In a window cleaning robot this piece carries the fan motor over its impeller and slows the air that leaves it. Positions are from the fan's axis, heights from the glass. It stands on three bosses, 5.9 mm across, at radius 41 and 0, 120 and 240°, with tops at z = 47; the plate below has its face at z = 34.

The impeller is 62 mm across, weighs 14 g and hangs on the motor's shaft. Its back lies at z = 45.5, with ribs to 46.3 beyond radius 17. The motor, 36 mm across and 88 g, faces down at z = 52.2 on a 1.8 mm foam damper to be squeezed to 1.2. It has a 12 mm boss 3 mm deep, M3 holes at radius 12.5 (0, 120, 240°) and 5 mm air ways between them; screw heads are 2.4 mm high. A circuit board lies at z = 57, with screws at (22, 26), (-28, 20), (-22, -26) and (28, -20). A fall gives 40 g. Make 50,000 a year.

A fall at 40 g makes the motor and its impeller, 102 g together, pull with about 40 N, which three M3 screws and a 2 mm plate can bear. ABS is enough, and one moulding joins motor seat, air vanes and board posts.

The screw heads would hit the impeller if the plate were flat. Its middle is therefore raised by 2 mm, and the heads end 1.1 mm above the impeller's back.

Three stand-offs, 5 mm across and 1.2 mm high, set the damper's squeeze. The screws clamp on them, so the foam can't let the joint go slack. Three 5 mm holes continue the motor's air ways.

Twelve curved vanes run from radius 32.3 to 37.5 and hang down to 0.2 mm above the plate below. They taper toward their free edge and draw out of the core with the rest. Cups under the three lugs fit over the bosses and centre the fan. Four posts, 8 mm tall, carry the board.

The part in CadQuery (millimetres):

```python
"""Fan housing."""

import math
import cadquery as cq

DRAFT = 0.7  # degrees, on posts, pilot holes and vanes
LEAN = math.tan(math.radians(DRAFT))
WALL = 2.0
BOSS_D = 6.2
CLEAR_D = 3.2
SMALL_BOSS_D = 5.0
SMALL_PILOT_D = 1.7
LEAD_IN = 0.3
COVER_Z = 32
COVER_SCREW_R = 41
IMPELLER_D = 62
BLADE_T = 1.1
HOUSING_R, HOUSING_Z, VANES = 38, 47, 12
FAN_SCREW_ANGLES = (0, 120, 240)
FAN_MOTOR_D = 36
FAN_MOTOR_BOSS_D = 12
FAN_MOTOR_SCREW_R = 12.5
FAN_SEAT_Z = 51
FAN_MOTOR_Z = 52.2
STAND_OFF_D = 5
VENT_D, VENT_ANGLES = 5, (60, 180, 300)  # the motor's air ways, between its screws
MAIN_Z = 57
MAIN_SCREWS = [(22, 26), (-28, 20), (-22, -26), (28, -20)]


def polar(r, angle):
    return (r * math.cos(math.radians(angle)), r * math.sin(math.radians(angle)))


def post(at, d, z0, z1):
    """A round boss or core: d across at z0, drafted toward z1."""
    high = abs(z1 - z0)
    return cq.Workplane(
        obj=cq.Solid.makeCone(d / 2, d / 2 - high * LEAN, high, cq.Vector(*at, z0), cq.Vector(0, 0, z1 - z0))
    )


def rods(points, d, z0, z1):
    """Plain cylinders from z0 to z1."""
    return cq.Workplane("XY", origin=(0, 0, z0)).pushPoints(points).circle(d / 2).extrude(z1 - z0)


def lead_in(at, d, z0, z1):
    return cq.Workplane(
        obj=cq.Solid.makeCone(
            d / 2 + LEAD_IN, d / 2 - LEAD_IN, 2 * LEAD_IN, cq.Vector(*at, z0), cq.Vector(0, 0, z1 - z0)
        )
    )


def pilot(at, d, z0, z1):
    """A drafted hole from its mouth at z0 to z1, d across half way down."""
    mouth = d + abs(z1 - z0) * LEAN
    return post(at, mouth, z0, z1).union(lead_in(at, mouth, z0, z1))


def turned(*corners):
    """A solid turned about Z from a section through (x, z)."""
    return cq.Workplane("XZ").polyline(corners).close().revolve(360, (0, 0), (0, 1))


FAN_SCREWS = [polar(COVER_SCREW_R, a) for a in FAN_SCREW_ANGLES]
FAN_MOTOR_SCREWS = [polar(FAN_MOTOR_SCREW_R, a) for a in FAN_SCREW_ANGLES]
VENTS = [polar(FAN_MOTOR_SCREW_R, a) for a in VENT_ANGLES]


def curved_blade(r0, r1, sweep, thick, z0, z1, lean=LEAN):
    """A blade from radius r0 to r1, swept round by so many degrees, drafted from z0 toward z1."""
    line = cq.Edge.makeThreePointArc(
        cq.Vector(*polar(r0, 0)),
        cq.Vector(*polar((r0 + r1) / 2, sweep * 0.6)),
        cq.Vector(*polar(r1, sweep)),
    )

    def beside(t, along, left):
        """The point so far along and to the left of the line at t."""
        p, d = line.positionAt(t), line.tangentAt(t)
        return (p.x + along * d.x - left * d.y, p.y + along * d.y + left * d.x)

    ends = []
    for z, width in ((z0, thick + 2 * lean * abs(z1 - z0)), (z1, thick)):
        h = width / 2
        plan = (
            cq.Workplane("XY", origin=(0, 0, z))
            .moveTo(*beside(0, 0, -h))
            .threePointArc(beside(0.5, 0, -h), beside(1, 0, -h))
            .threePointArc(beside(1, h, 0), beside(1, 0, h))
            .threePointArc(beside(0.5, 0, h), beside(0, 0, h))
            .threePointArc(beside(0, -h, 0), beside(0, 0, -h))
            .close()
        )
        ends.append(plan.val())
    return cq.Workplane(obj=cq.Solid.makeLoft(ends, True))


top, seat_r = HOUSING_Z + WALL, FAN_MOTOR_D / 2
housing = (
    cq.Workplane("XY", origin=(0, 0, HOUSING_Z))
    .circle(HOUSING_R)
    .extrude(WALL)
    .union(rods(FAN_SCREWS, 2 * 4.6, HOUSING_Z, top))
    .cut(rods(FAN_SCREWS, CLEAR_D, HOUSING_Z, top))
    .union(turned((0, top), (seat_r + 2, top), (seat_r, FAN_SEAT_Z), (0, FAN_SEAT_Z)))
    .cut(
        turned(
            (0, HOUSING_Z), (seat_r + 1, HOUSING_Z), (seat_r - 1, FAN_SEAT_Z - WALL), (0, FAN_SEAT_Z - WALL)
        )
    )
)

# diffuser
vane = curved_blade(IMPELLER_D / 2 + 2, HOUSING_R - 1.2, 18, BLADE_T, HOUSING_Z, COVER_Z + WALL + 0.2)
for k in range(VANES):
    housing = housing.union(vane.rotate((0, 0, 0), (0, 0, 1), 360 * k / VANES))

# cups locate it on the cover's bosses
housing = housing.union(
    rods(FAN_SCREWS, BOSS_D + 2.1, HOUSING_Z - 1.2, HOUSING_Z).cut(
        rods(FAN_SCREWS, BOSS_D - 0.1, HOUSING_Z - 2, HOUSING_Z)
    )
)

for at in MAIN_SCREWS:
    housing = housing.union(post(at, SMALL_BOSS_D, top, MAIN_Z))
for at in MAIN_SCREWS:
    housing = housing.cut(pilot(at, SMALL_PILOT_D, MAIN_Z, top))

housing = (
    housing
    # the screws clamp on these, not on the foam
    .union(rods(FAN_MOTOR_SCREWS, STAND_OFF_D, FAN_SEAT_Z, FAN_MOTOR_Z))
    .cut(rods(FAN_MOTOR_SCREWS, CLEAR_D, HOUSING_Z, FAN_MOTOR_Z))
    .cut(rods([(0, 0)], FAN_MOTOR_BOSS_D + 0.1, HOUSING_Z, FAN_SEAT_Z))
    .cut(rods(VENTS, VENT_D, HOUSING_Z, FAN_SEAT_Z))
)

result = housing
```
